Closes the rear of a rover's electronics bay. Judges must be able to see the wiring through it.

Datum: middle of the frame's lower edge, seen from behind, X to the right and Y up.
- Frame: 520 mm wide, 150 mm high, of 25 mm square tube, with pilot holes for 3.5 mm tapping screws at X = ±130, Y = 12.5 and 137.5.
- A beam 50 mm wide and 25 mm high comes out at the bottom, centred on X = 0.
- Two bolt heads on 12 mm washers stand on the frame at X = -222.5, Y = 12.5 and 137.5.
- Charging socket for a 22 mm panel hole at (-95, 75).
- An 80 mm fan at (0, 75): 76 mm bore, four M4 screws on a 71.5 mm square. Fan, hood and guard weigh 0.1 kg.
- The panel is bedded on the frame in neutral-cure silicone.
- Dust, showers, sun. One a year.

It must be clear, flat and full of holes, so I laser cut it from 3 mm acrylic: outline and openings come in one pass, with no tooling. The panel carries only the fan and the socket.

The outline matches the frame, 520 x 150 mm, with 2 mm corners. The frame's screws get 4.5 mm holes, because acrylic cracks if a screw wedges in it. Holes of 14 mm clear the washers of the two bolts, so the panel lies flat on the tube and comes off without loosening them.

The notch for the beam is 60 mm wide and 25.5 mm high, with 3 mm radii at its inner corners to keep cracks from starting. Its top edge lies 0.5 mm above the beam and the frame's lower tube, so the panel passes the beam freely, but a slit about 57 mm long remains. Left open, it would let showers and dust into the bay, and no tube backs the panel there. So once the panel is bedded and screwed on, I fill the slit from outside with the same silicone: a bead 5 mm wide in the corner between panel and beam, carried on to both ends of the notch's top edge. Between the notch and the fan's bore 11.5 mm is left. The fan's frame and hood, screwed through on both sides, stiffen it. Beside the 14 mm holes 5.5 mm remains to the edge, but there the frame backs the panel. The socket's hole is 22.3 mm.

The part in CadQuery (millimetres):

```python
"""Rear panel."""

import cadquery as cq

LEG_H = 50
TUBE = 25
BODY_H = 150
BODY_Y = 260
BODY_REAR = 380
INSIDE_Y, RAIL_W = BODY_Y - TUBE, (TUBE / 2, BODY_H - TUBE / 2)
PANEL_T = 3
REAR_SCREW_Y = 130
FAN_BORE = 76
FAN_PITCH = 71.5
FAN_AT = (0, 75)
CHARGE_SOCKET_AT = (-95, 75)
SWITCH_HOLE = 22.3  # IEC 60947-5-1, 22 mm
MAST_AT = (BODY_REAR - 1.5 * TUBE, -INSIDE_Y + TUBE / 2)
CLEAR = {3: 3.4, 4: 4.5, 5: 5.5, 6: 6.6}


def oblong(xs, ys, r, t):
    return (
        cq.Workplane("XY")
        .box(xs[1] - xs[0], ys[1] - ys[0], t, centered=False)
        .edges("|Z")
        .fillet(r)
        .translate((xs[0], ys[0], 0))
    )


REAR_SCREWS = [(y, w) for y in (-REAR_SCREW_Y, REAR_SCREW_Y) for w in RAIL_W]
FAN_SCREWS = [(a * FAN_PITCH / 2, b * FAN_PITCH / 2) for a in (-1, 1) for b in (-1, 1)]

result = (
    oblong((-BODY_Y, BODY_Y), (0, BODY_H), 2, PANEL_T)
    .cut(oblong((-LEG_H / 2 - 5, LEG_H / 2 + 5), (-10, TUBE + 0.5), 3, PANEL_T))  # the slit over the beam is filled with silicone
    .pushPoints(REAR_SCREWS).circle(4.5 / 2).cutBlind(PANEL_T)
    .pushPoints([(MAST_AT[1], w) for w in RAIL_W]).circle(14 / 2).cutBlind(PANEL_T)
    .pushPoints([CHARGE_SOCKET_AT]).circle(SWITCH_HOLE / 2).cutBlind(PANEL_T)
    .pushPoints([FAN_AT]).circle(FAN_BORE / 2).cutBlind(PANEL_T)
    .pushPoints([(FAN_AT[0] + y, FAN_AT[1] + w) for y, w in FAN_SCREWS]).circle(CLEAR[4] / 2).cutBlind(PANEL_T)
)
```
